The bed of our hand workshop press is raised by a cranked worm winch. Please design the wheel that the worm drives, at 24:1.

Measure along its axis from the rope drum's end face. The worm is quenched and tempered steel, single-start and right-handed: module 2, pitch diameter 24 mm, outside 28 mm, 20 degree flanks, lead 6.305 mm. It crosses at right angles, 36.08 mm from the wheel's axis and 18 mm from the datum. The wheel turns a 14.96 mm shaft that has a 6 mm cross-hole at 5 mm. A thrust ring, 15 x 21 mm, lies at 31 mm. The housing's wall is 28 mm from the axis.

The rope pulls 750 N at 37.5 mm radius, and an estimated 1,540 N if someone forces the crank. The winch is greased and turned by hand, in damp garages. Our gear cutter feeds only straight across a blank. We need 1,500 a year.

With a single-start worm, 24:1 means 24 teeth, on a pitch diameter of 48.2 mm. With the crank forced, the teeth carry 1,540 N x 37.5 / 24.1 = 2,400 N. I therefore hollow the rim to a 10 mm radius round the worm, so that the teeth touch it along lines instead of at points. Bronze CuAl10 can slide on the steel worm under grease without seizing.

The blank is turned, throat included. A cutter that feeds straight across can't follow the throat, and milling one gap at a time would miss the flanks that the worm's thread sweeps. A gear shop therefore has to hob the teeth: a hob with the worm's pitch diameter and lead is fed in toward the wheel's axis while the blank turns in step with it. The face is 16 mm wide, and the 54.2 mm outside diameter leaves 0.9 mm to the housing.

The 30 mm hub is 30.9 mm long. It fills the space between drum and thrust ring, which saves a spacer. A 6 mm hole through it takes a pin that passes the torque to the shaft; the hub's wall there is 7.5 mm thick.

The part in build123d (millimetres):

```python
"""Worm wheel. Throated: its teeth meet the worm along lines across their face.
z = 0 is the middle of the teeth; the drum's end face lies at z = -18, and +z points to the thrust ring."""

import math
from build123d import *

UP = (Align.CENTER, Align.CENTER, Align.MIN)
PX = (1, 0, 0)
SIDES = (-1, 1)


def inch(size):
    """A size of inch stock, in mm."""
    return round(25.4 * size, 3)


THIN = 4.76
HOUSING_Y = inch(4)
BUSH_WALL, END_FLOAT = 1, 0.1
SHIM_T = 1
DRUM_Y1 = 13
DRUM_SHAFT_D = 15
HUB_D, HUB_END = 30, round(HOUSING_Y / 2 - THIN - BUSH_WALL - SHIM_T - END_FLOAT, 1)
DRUM_PIN_YS = [-32, 18]
DRUM_PIN_D = 6
MODULE, WHEEL_TEETH, WHEEL_FACE, WORM_D, BACKLASH = 2, 24, 16, 24, 0.2
LEAD_ANGLE = math.asin(MODULE / WORM_D)
WORM_LEAD = math.pi * MODULE / math.cos(LEAD_ANGLE)
WHEEL_D = WHEEL_TEETH * WORM_LEAD / math.pi
WORM_Y = 31
PRESSURE_ANGLE = 20
THROAT_R, HOB_R, WHEEL_RIM = WORM_D / 2 - MODULE, WORM_D / 2 + 1.25 * MODULE, WHEEL_D + 3 * MODULE


def cut_cove(root, r, z):
    """A round groove outside the open part."""
    with Locations((0, 0, z)):
        Torus(root / 2 + r, r, mode=Mode.SUBTRACT)


def drill(at, along, d, depth, point=True):
    """A drilled hole in the open part; without its point it is flat-bottomed."""
    with Locations(Plane(at, z_dir=along)):
        Cylinder(d / 2, depth, align=UP, mode=Mode.SUBTRACT)
        if point:
            with Locations((0, 0, depth)):
                Cone(d / 2, 0, 0.3 * d, align=UP, mode=Mode.SUBTRACT)


def wheel_contact(r, z, side):
    """The point of the wheel's flank, z from its middle, that the worm's thread touches at radius r; the gap lies on +x."""
    slope, rise = math.tan(math.radians(PRESSURE_ANGLE)), WORM_LEAD / math.tau
    reach = math.sqrt(r**2 - z**2)
    along, deep = side * (WORM_LEAD / 4 + BACKLASH / 2 - (r - WORM_D / 2) * slope) + rise * math.asin(z / r), reach - WORM_D / 2
    off_pitch = deep / (side * slope * reach / r + rise * z / r**2)
    return Vector(WHEEL_D / 2 - deep, off_pitch).rotate(Axis.Z, math.degrees(2 * (along - off_pitch) / WHEEL_D))


def wheel_flank(z, side):
    """Points of a flank, from the root to just beyond the rim."""
    rim = HOB_R
    while wheel_contact(rim, z, side).length < WHEEL_RIM / 2 + 0.2:
        rim -= 0.005
    return [wheel_contact(HOB_R + (rim - HOB_R) * share, z, side) for share in (0, 0.4, 0.65, 0.85, 1)]


def wheel_gap():
    """The room between two of the wheel's teeth, as the worm's thread sweeps it; its root is round."""
    with BuildPart(mode=Mode.PRIVATE) as gap:
        for z in ((WHEEL_FACE + 1) * i / 6 for i in range(-3, 4)):
            with BuildSketch(Plane.XY.offset(z)):
                with BuildLine():
                    left, right = [Spline(*wheel_flank(z, s)) for s in SIDES]
                    SagittaArc(right @ 0, left @ 0, -0.38 * (right @ 0 - left @ 0).length)
                    SagittaArc(right @ 1, left @ 1, MODULE / 2)
                make_face()
        loft()
    return gap.part


def wheel_blank():
    """Its rim is hollowed to wrap round the worm."""
    with BuildPart(mode=Mode.PRIVATE) as blank:
        with Locations((0, 0, DRUM_Y1 - WORM_Y)):
            Cylinder(HUB_D / 2, HUB_END - DRUM_Y1, align=UP)
        Cylinder(WHEEL_RIM / 2, WHEEL_FACE)
        cut_cove(WHEEL_D + 2 * MODULE, THROAT_R, 0)
    return blank.part


gap = wheel_gap()
with BuildPart() as wheel:
    add(wheel_blank())
    with PolarLocations(0, WHEEL_TEETH, 180 / WHEEL_TEETH):
        add(gap, mode=Mode.SUBTRACT)
    Cylinder(DRUM_SHAFT_D / 2, HOUSING_Y, mode=Mode.SUBTRACT)
    drill((-HUB_D, 0, DRUM_PIN_YS[1] - WORM_Y), PX, DRUM_PIN_D, 2 * HUB_D)

result = wheel.part
```
